- A drone's legs are screwed under the lower of two thin body plates. Above each leg, something must pass landing loads on to the upper plate as well.
- The plates' inner faces are 52 mm apart.
- Datum: an upright axis through the middle of the leg's screw pattern.
- Four M4 cap screws, with heads 7 mm across, lie on the lower plate at 12 mm by 14 mm from the axis. A key reaches them straight down through holes in the upper plate, and must still do so.
- A boss of the body's side wall comes within 25.9 mm of the axis near the upper plate.
- Load: 824 N when one skid takes a 3 g landing.
- Needed: 400 a year.

The screws need a free way down, so the post has to stand round them. Their heads reach 21.9 mm from the axis, while the wall's boss begins at 25.9 mm. A round tube of 50 mm with a 2 mm wall fits between: 23 mm inside leaves 1.1 mm beside the heads, and 25 mm outside leaves 0.9 mm to the boss.

Strength is no issue. The ring has 302 mm² of metal, so 824 N make less than 3 N/mm². What counts is that its wide ring spreads the push over the thin upper plate, where a slim pillar would dent it.

I saw it from 6061 tube to 52 mm, the plates' exact distance, with square ends. It needs no holes or machining. Glue holds its foot to the lower plate, centred round the screws; loose, it could creep against their heads or the boss.

CAD program (CadQuery, mm):

```python
"""Leg post. It lies along x, which is the upright axis once fitted; the end at x = 0 stands on the lower plate."""

import cadquery as cq

BAY_HALF = 26
LEG_POST_D = 50
LEG_POST_WALL = 2

result = (
    cq.Workplane("YZ")
    .circle(LEG_POST_D / 2)
    .circle(LEG_POST_D / 2 - LEG_POST_WALL)
    .extrude(2 * BAY_HALF)
)
```
